When a robot vacuum's bumper is pushed in, this lever has to press a microswitch. One works at the left and one at the right, in mirrored surroundings; 400,000 a year in all.

Datum is the pivot post on the left side, x forward, y outward. The post is 5.5 mm across, and there are 5 mm of height between its base plate and a washer on top. The bumper's inner face passes through (8.5, 29.5), facing the robot's centre at 38 degrees from x, and moves back by up to 4 mm. The switch's lever lies at about (−11.4, −2) and is pressed towards −y.

A compression spring, 3.4 mm inside, runs along x at y = −11. Its far end rests on a fixed seat at x 10.5, it has 9 mm of room, and it pushes with about 0.8 N to keep the lever on the bumper. It runs dry, in dust.

The lever slides on a plastic post and on the bumper without grease, so it is moulded in acetal. It is symmetrical about the middle of its thickness: turned over, the same piece serves the right side, and one mould makes all 400,000.

The bore is 5.7 mm, 0.2 over the post, in a hub 9.4 mm across. At 4.6 mm the lever is 0.4 thinner than its room.

The long arm, 3 mm wide, bends at an elbow and ends in a 4 mm round tip that rolls and slides on the bumper's curved face. A 2.4 mm finger reaches the switch. The bumper's 4 mm turn the lever by about 9 degrees, which makes 1.8 mm at the switch, 11.4 mm from the pivot.

A third arm points away from the bumper and takes the spring, on a peg 2 × 2 mm that stands 2 mm into the coil and keeps it in place.

The part in FreeCAD (millimetres):

```python
"""Bump lever. Its long arm feels the bumper, one tail presses the switch and the other takes the spring."""

import math
import FreeCAD as App
import Part
from FreeCAD import Vector


def polar(radius, angle, centre=(0, 0)):
    return centre[0] + radius * math.cos(math.radians(angle)), centre[1] + radius * math.sin(math.radians(angle))


WALL, SKIN = 2, 2.5  # inner walls, and the large outer mouldings
PLAY = 0.2  # running fits between mouldings
SIDE_Z, RIM_Z = 17, 80
SIDE_R, RIM_R, SIDE_WALL = 174.5, 173, SKIN
BUMPER_X = 1.5
BUMP_Z = 40
BUMP_PIVOT = (128, 76)
BUMP_SWITCH = (111.5, 66)
BUMP_LEVER_T = 4.6
BUMP_POST_D = 5.4
BUMP_TIP_ANGLE = 38
BUMP_SPRING_Y = 65


def side_r(z):
    """Outer radius of the side wall, which leans in towards the rim."""
    return SIDE_R + (RIM_R - SIDE_R) * (z - SIDE_Z) / (RIM_Z - SIDE_Z)


BUMP_LEVER_Z = BUMP_Z + WALL + PLAY + BUMP_LEVER_T / 2
BUMP_TIP = polar(side_r(BUMP_LEVER_Z + BUMP_LEVER_T / 2) - SIDE_WALL - 2, BUMP_TIP_ANGLE, (BUMPER_X, 0))

UP = Vector(0, 0, 1)
BOTTOM = UP * (-BUMP_LEVER_T / 2)


def disc(r, centre):
    """A round of the lever's thickness, with its seam on the -x side, where a bar covers it."""
    return Part.makeCylinder(r, BUMP_LEVER_T, centre + BOTTOM).rotated(centre, UP, 180)


def bar(a, b, width):
    """A round-ended bar of the lever's thickness from a to b."""
    a, b = a + BOTTOM, b + BOTTOM
    along = (b - a).normalize() * (width / 2)
    side = Vector(-along.y, along.x, 0)
    outline = Part.Wire([
        Part.LineSegment(a - side, b - side).toShape(),
        Part.Arc(b - side, b + along, b + side).toShape(),
        Part.LineSegment(b + side, a + side).toShape(),
        Part.Arc(a + side, a - along, a - side).toShape(),
    ])
    return Part.Face(outline).extrude(UP * BUMP_LEVER_T)


pivot = Vector(0, 0, 0)
tip, elbow = Vector(BUMP_TIP[0] - BUMP_PIVOT[0], BUMP_TIP[1] - BUMP_PIVOT[1], 0), Vector(-1, 24, 0)
finger = Vector(BUMP_SWITCH[0] + 5.1 - BUMP_PIVOT[0], BUMP_SWITCH[1] + 9.05 - BUMP_PIVOT[1], 0)
tail = Vector(0, BUMP_SPRING_Y - BUMP_PIVOT[1], 0)

lever = disc(BUMP_POST_D / 2 + 2, pivot).multiFuse([
    bar(pivot, elbow, 3),
    bar(elbow, tip, 3),
    disc(2, tip),
    bar(pivot, finger, 2.4),
    bar(pivot, tail - Vector(0, 2, 0), 3),
    Part.makeBox(3.5, 2, 2, tail + Vector(0, -1, -1)),
])
lever = lever.cut(Part.makeCylinder((BUMP_POST_D + 0.1 + PLAY) / 2, BUMP_LEVER_T + 2, BOTTOM - UP))

result = lever.removeSplitter()
Part.show(result)
```
